Electronics in a sealed drum give off 90 W, which must reach the sea through the drum's aluminium base. One piece is to carry them and lead that heat down. The floor, unpainted where the piece stands, is a 230 mm circle with 212 mm of height above it; from 14 to 198 mm up, the drum is 248 mm wide. Two M5 threads lie 100 mm to each side of centre and 10 mm behind it. A power supply, 170 × 108 × 58, goes on one face, with four M4 threads at 88 × 94. Four servo drivers, 40 × 75 × 26, stand side by side on the other, each held by two M3 screws 66 apart. A tray for boards, with two fixing holes 120 apart, lies on top. The air is dry, and technicians work from above with the lid off. One is wanted.

Heat settles the thickness. From the middle of the electronics to the floor is about 85 mm. Through a 180 × 20 mm section of 6061 that is 0.085 / (167 × 0.0036) = 0.14 K/W, or 13 K at 90 W. A 5 mm plate would run some 50 K above the base.

So I stand a 20 mm plate upright in the drum, 180 mm wide and 150 mm high, with supply and drivers back to back. It is laser-cut with some stock under its foot, which is then milled flat. The foot stands in heat paste: an air gap of only 0.05 mm under its 216 × 20 mm would add 0.00005 / (0.026 × 0.00432) = 0.45 K/W, or 40 K.

At the bottom it widens to 216 mm. The two ears, 13 mm high, take the floor screws outside the electronics, where a key reaches them from above. The supply's screws pass through 4.5 mm holes from the drivers' side. The drivers screw into M3 threads 7 mm deep, and the tray into two M5 in the top edge. The metal stays bare.

CAD program (build123d, mm):

```python
"""Chassis. The origin is the centre of the drum's floor, and lies in the drivers' face; +y is to the back."""

import math
from collections import namedtuple
from build123d import *

UP = (Align.CENTER, Align.CENTER, Align.MIN)
Y = Vector(0, 1, 0)
Z = Vector(0, 0, 1)
COARSE = {3: 0.5, 4: 0.7, 5: 0.8, 6: 1, 8: 1.25, 10: 1.5, 12: 1.75, 16: 2}
CLEAR = {3: 3.4, 4: 4.5, 5: 5.5, 6: 6.6, 8: 9, 10: 11, 12: 13.5, 14: 14.5}
Holes = namedtuple("Holes", "points along d depth pitch blind reamed sunk", defaults=[0])


def plain(points, along, d, depth, reamed=False, sunk=0):
    return Holes(points, along, d, depth, 0, False, reamed, sunk)


def tapped(points, along, d, depth, blind=False, pitch=None):
    return Holes(points, along, d, depth, pitch or COARSE[d], blind, False)


def level(points, z):
    return [(x, y, z) for x, y in points]


def corners(wide, high):
    return [(i * wide / 2, j * high / 2) for i in (-1, 1) for j in (-1, 1)]


DRIVER_X = (-66, -22, 22, 66)
DRIVER_Z = 85
DRIVER_SCREWS = (-33, 33)
CHASSIS_W, CHASSIS_H, CHASSIS_T, CHASSIS_FOOT, CHASSIS_EAR = 180, 150, 20, 216, 13
CHASSIS_SCREWS = [(x, CHASSIS_T / 2) for x in (-100, 100)]
TRAY_SCREWS = [(x, CHASSIS_T / 2) for x in (-60, 60)]
SUPPLY_Z = 85
SUPPLY_SCREWS = corners(88, 94)
CHASSIS_HOLES = [plain(level(CHASSIS_SCREWS, CHASSIS_EAR), -Z, CLEAR[5], CHASSIS_EAR), tapped(level(TRAY_SCREWS, CHASSIS_H), -Z, 5, 11, True),
                 plain([(x, 0, SUPPLY_Z + z) for x, z in SUPPLY_SCREWS], Y, CLEAR[4], CHASSIS_T), tapped([(x, 0, DRIVER_Z + z) for x in DRIVER_X for z in DRIVER_SCREWS], Y, 3, 7, True)]


def drill(tables):
    """Cuts holes into the part that is being built. A blind thread is drilled three pitches deeper."""
    for h in tables:
        with Locations(*[Plane(p, z_dir=h.along) for p in h.points]):
            Cylinder(h.d / 2, h.depth, align=UP, mode=Mode.SUBTRACT)
            if h.sunk:
                Cone(h.sunk / 2, 0, h.sunk / 2, align=UP, mode=Mode.SUBTRACT)
            if h.blind:
                core, deep = (h.d - h.pitch) / 2, h.depth + 3 * h.pitch
                Cylinder(core, deep, align=UP, mode=Mode.SUBTRACT)
                with Locations((0, 0, deep)):
                    Cone(core, 0, core / math.tan(math.radians(59)), align=UP, mode=Mode.SUBTRACT)


def chassis_plate(stock=0):
    """stock: left under its foot, to be milled off."""
    with BuildPart() as plate:
        with BuildSketch(Plane.XZ) as outline:
            with Locations((0, -stock)):
                Rectangle(CHASSIS_W, CHASSIS_H + stock, align=(Align.CENTER, Align.MIN))
                Rectangle(CHASSIS_FOOT, CHASSIS_EAR + stock, align=(Align.CENTER, Align.MIN))
            fillet(outline.vertices().group_by(Axis.Y)[1].sort_by(Axis.X)[1:3], 3)
        extrude(amount=-CHASSIS_T)
    return plate.part


with BuildPart() as chassis:
    add(chassis_plate())
    drill(CHASSIS_HOLES)

result = chassis.part
```
